Supply gas enters a ball valve through this connector, which also closes one side of the valve. Distances are from the ball's centre, outward along the line.

- The valve body's face is at 15 mm, tapped M20x1 to 11.5 mm deep. A recess in it, 23 mm across and 1.2 mm deep, holds a PTFE ring of 20.2 mm bore that must be squeezed flush.
- Carry the ball's seat, 16.1 mm across, from 5.7 to 10 mm, and behind it a 16 mm disc spring that is 0.55 mm high at its 150 N load. Stay clear of the 18 mm ball.
- Outside, accept 12.7 mm tube in a twin-ferrule fitting: 3/4-20 UNEF nut, 12.9 mm socket 12.7 mm deep, and a cone 15.2 mm wide at the mouth, 20 degrees from the axis.
- Pass gas through at least an 8 mm bore.
- 100 bar of oxygen in use, 150 bar in proof; outward helium leak below 1e-8 mbar l/s.
- Yearly need: 1,500.

One piece joins tube to valve, so no extra joint can leak. It is turned from 25 mm hexagon bar of 316L, which leaves the spanner flats ready made, and electropolished for oxygen.

The hexagon's face is flat out to 24.5 mm, so it covers the 23 mm seal recess and stops on the body's metal. That fixes the squeeze of the PTFE ring and the place of the seat. A 20 mm collar, 1 mm long, centres the ring.

The nose reaches in to 5.5 mm from the ball's centre. Its 16.2 mm pocket is 5.05 mm deep, which takes the spring and seat and leaves the seat 0.2 mm inside the rim.

Behind the tube thread the wall is 2.1 mm, between the thread relief and the socket. At proof it sees 15 MPa x 6.45 / 2.1 = 46 MPa, against a yield of at least 200 MPa. Gas on the 23 mm seal pushes outward with 6.2 kN. Even if all of it pulled on the 70 mm² of nose round the pocket, that is 89 MPa.

The model, in build123d:

```python
"""Inlet connector. Z runs outward from the hexagon's inner face, 15 mm from the ball's centre; BALL_SEAT_X and pocket_x count from the ball's centre."""

from math import radians, tan
from build123d import *

TUBE_THREAD = (19.05, 1.27)  # 3/4-20 UNEF
END_THREAD = (20, 1)
RELIEF = 2
EDGE = 0.5
PILOT_L = 1
SOCKET_D, SOCKET_DEPTH, CONE_D, CONE_ANGLE, TUBE_END_L, TUBE_RELIEF = 12.9, 12.7, 15.2, 20, 12, 3
VALVE_L = 30
END_AF = 25
END_HEX_L = 8.5
FLOW_D = 8
END_NOSE_L = 9.5
BALL_SEAT_X = (5.7, 10)
SEAT_POCKET_D = 16.2
SEAT_SPRING = (16, 8.2, 0.4, 0.15)  # DIN 2093 C 16: outside, bore, thickness, and what is left of its 0.5 cone at 150 N
END_X = VALVE_L / 2
SEAT_SPRING_H = sum(SEAT_SPRING[2:])
CUT = Mode.SUBTRACT


def root(thread):
    return round(thread[0] - 1.5 * thread[1], 1)


def revolved(*points, mode=Mode.ADD):
    """A round feature about Z, from (diameter, height) points, closed along the axis."""
    with BuildSketch(Plane.XZ) as section:
        points = [(0, points[0][1]), *points, (0, points[-1][1])]
        Polygon(*dict.fromkeys((d / 2, z) for d, z in points), align=None)
    revolve(section.sketch, Axis.Z, mode=mode)


def boss(d, z0, z1, low=0, high=0):
    """A round step, chamfered at its low and high end."""
    revolved((d - 2 * low, z0), (d, z0 + low), (d, z1 - high), (d - 2 * high, z1))


def bore(d, z0, z1):
    revolved((d, z0), (d, z1), mode=CUT)


def hexagon(af, z0, z1, chamfered=True):
    with BuildPart() as prism:
        with BuildSketch(Plane.XY.offset(z0)):
            RegularPolygon(af / 2, 6, major_radius=False)
        extrude(amount=z1 - z0)
        if chamfered:
            face_d, h = af - EDGE, 0.1 * af * tan(radians(30))
            revolved((face_d, z0), (face_d + 0.2 * af, z0 + h), (face_d + 0.2 * af, z1 - h), (face_d, z1), mode=Mode.INTERSECT)
    add(prism.part)


def tube_end(z):
    """Male end of a twin-ferrule fitting for 12.7 mm tube, standing on z."""
    mouth, cone_l = z + TUBE_END_L, (CONE_D - SOCKET_D) / 2 / tan(radians(CONE_ANGLE))
    boss(root(TUBE_THREAD), z, z + TUBE_RELIEF)
    boss(TUBE_THREAD[0], z + TUBE_RELIEF, mouth, 0.6, 0.9)
    revolved((CONE_D, mouth), (SOCKET_D, mouth - cone_l), (SOCKET_D, mouth - SOCKET_DEPTH), mode=CUT)


def valve_end(pocket_x):
    """The hexagon, and the nose that screws into the valve body and holds a seat."""
    hexagon(END_AF, 0, END_HEX_L)
    boss(END_THREAD[0], -PILOT_L, 0)
    boss(root(END_THREAD), END_THREAD_Z, -PILOT_L)
    boss(END_THREAD[0], -END_NOSE_L, END_THREAD_Z, low=0.7)
    bore(SEAT_POCKET_D, -END_NOSE_L, pocket_x - END_X)


END_THREAD_Z = -PILOT_L - RELIEF

with BuildPart() as connector:
    valve_end(BALL_SEAT_X[1] + SEAT_SPRING_H)
    tube_end(END_HEX_L)
    Hole(FLOW_D / 2)

result = connector.part
```
